We need the two long walls inside a pallet shuttle's frame, 400 a year. Take y from the wall's middle and z from the rail.

- End walls stand at y = ±461.3. They have holes for M10 screws at z = 48, 78 and 178, and for 8 mm dowels at z = 110 and 145.
- Beds along the wall's foot, at z = 21 to 34, bring 4 kN down at y = ±263.
- A moving crossbeam pair passes through at y = ±66, up to z = 114, and must come in from below.
- Screw bearing blocks sit at y = ±365, with their holes at y = ±356: M8 at z = 139 ± 28, 8 mm dowels at 139 ± 15.5.
- A chain and its idler sprocket need room at y = 394.5, from z = 75 to 170.
- Four M12 x 1 switches sit at z = 179, y = -155, -209.5, -261 and -321.
- Ball nuts behind the wall need greasing between y = 205 and 320 on both sides.
- The deck's underside is at z = 194.

The wall is a beam between the end walls, weakened in the middle by the crossbeams' passage. I cut it by laser from 15.88 mm S355, which welds to the beds and leaves room for M10 threads and dowels in its ends.

The notch opens downward, 138 wide, and stops at z = 116.5, 2.5 above the crossbeams. That leaves 77.6 mm of height. Bending there is 4 kN x 198 mm = 0.79 kN m, and 0.79 kN m / 15,900 mm³ gives 50 MPa. Sharp corners would multiply this, so the notch widens at its top into round ends of R23; I estimate 120 MPa at them.

Two windows of 115 x 92 with R25 corners give access to the ball nuts. A narrow one, 24 wide, passes the chain. The end threads and dowel holes are drilled in a jig after welding, so that distortion doesn't shift them.

The part in OpenSCAD (millimetres):

```openscad
// Inner wall.
// Carries the beds' load to the end walls. The crossbeams pass through its notch, whose round corners
// stay near 120 MPa with the rated pallet. The ball nuts are greased through its windows, from inside the frame.

$fn = 96;
eps = 0.01;

SIDES = [1, -1];
PITCH_M10 = 1.5;
TAP_DRILL_M10 = 8.5;
CLEARANCE_M8 = 9;
DOWEL_TIGHT = 7.98;
HALF_LENGTH = 550;
SKIN_T = 1.9;
DECK_Z = 196;
ROW = 12;  // from a wall or a wheel to the middle of the chain; its connecting link reaches 10.05
LIFT_TENSIONER = [-244, 114];
WHEEL_W = 52;
STAND_OFF = 2 * ROW;
FRAME_Z = 21;
FRAME_TOP = DECK_Z - SKIN_T;
END_T = 12.7;
INNER_T = 15.88;
BRACKET_T = 9.53;
END_Y = HALF_LENGTH - WHEEL_W - STAND_OFF;  // outer face of the end walls
BAY_Y = END_Y - END_T;
GAP_Y = 69;
WALL_SCREWS_Z = [48, 78, 178];
WALL_DOWELS_Z = [110, 145];
WALL_DOWEL_DEPTH = 18;
NOTCH_TOP = 116.5;
NOTCH_R = 23;
GREASE_WINDOW = [205, 320, 48, 140];
CAM_TRAVEL = 170;
OVERRUN = 2;  // from the working positions to the hard stops
AISLE_EMPTY = OVERRUN;
LANE_EMPTY = 56.5;
LANE_LOADED = 108;
AISLE_LOADED = CAM_TRAVEL - OVERRUN;
ROLLER_Y = 263;
SCREW_Z = 139;
NUT_BLOCK_AT = 110;
BEARING_BLOCK_Y = 365;
BEARING_BOLTS_AT = -9;  // screws and dowels lie inboard of a block's middle, clear of the aisle gearbox and the motor bracket
BEARING_BLOCK_PITCH = 56;
BEARING_DOWEL_PITCH = 31;
LIFT_BRACKET_Y = 373;
LIFT_ROW = LIFT_BRACKET_Y + BRACKET_T + ROW;
SWITCH_Z = 179;
SWITCHES_Y = [for (s = [AISLE_EMPTY, LANE_EMPTY, LANE_LOADED, AISLE_LOADED]) NUT_BLOCK_AT - ROLLER_Y - s];

// A hole into the end face on side sy, at height z.
module end_drill(sy, z, d, depth) {
    translate([0, sy * (BAY_Y + eps), z])
        rotate([sy * 90, 0, 0])
            cylinder(d = d, h = depth + eps);
}

// Blind M10 thread, drilled two pitches deeper.
module end_tap(sy, z, depth) {
    end_drill(sy, z, TAP_DRILL_M10, depth + 2 * PITCH_M10);
    end_drill(sy, z, 10, depth);
}

module window(x0, x1, y0, y1, r) {
    translate([x0 + r, y0 + r])
        offset(r = r)
            square([x1 - x0 - 2 * r, y1 - y0 - 2 * r]);
}

// The wall seen along x: y runs to the right, z up.
module profile() {
    difference() {
        polygon([
            [GAP_Y, NOTCH_TOP - NOTCH_R], [GAP_Y, FRAME_Z], [BAY_Y, FRAME_Z], [BAY_Y, FRAME_TOP],
            [-BAY_Y, FRAME_TOP], [-BAY_Y, FRAME_Z], [-GAP_Y, FRAME_Z], [-GAP_Y, NOTCH_TOP - NOTCH_R]
        ]);

        // notch with round corners
        hull()
            for (sy = SIDES)
                translate([sy * GAP_Y, NOTCH_TOP - NOTCH_R])
                    circle(r = NOTCH_R);

        // grease windows
        for (m = [0, 1])
            mirror([m, 0])
                window(GREASE_WINDOW[0], GREASE_WINDOW[1], GREASE_WINDOW[2], GREASE_WINDOW[3], 25);

        // lift chain
        window(LIFT_ROW - ROW, LIFT_ROW + ROW, LIFT_TENSIONER[1] - 40, SCREW_Z + 36, 11);

        // screws and dowels of the bearing blocks
        for (hole = [[CLEARANCE_M8, BEARING_BLOCK_PITCH], [DOWEL_TIGHT, BEARING_DOWEL_PITCH]])
            for (sy = SIDES, s = SIDES)
                translate([sy * (BEARING_BLOCK_Y + BEARING_BOLTS_AT), SCREW_Z + s * hole[1] / 2])
                    circle(d = hole[0]);

        // switches
        for (y = SWITCHES_Y)
            translate([y, SWITCH_Z])
                circle(d = 12);  // M12 x 1
    }
}

module inner_wall() {
    difference() {
        rotate([90, 0, 90])
            linear_extrude(height = INNER_T, center = true)
                profile();

        for (sy = SIDES) {
            for (z = WALL_SCREWS_Z)
                end_tap(sy, z, 25);
            for (z = WALL_DOWELS_Z)
                end_drill(sy, z, DOWEL_TIGHT, WALL_DOWEL_DEPTH);
        }
    }
}

inner_wall();
```
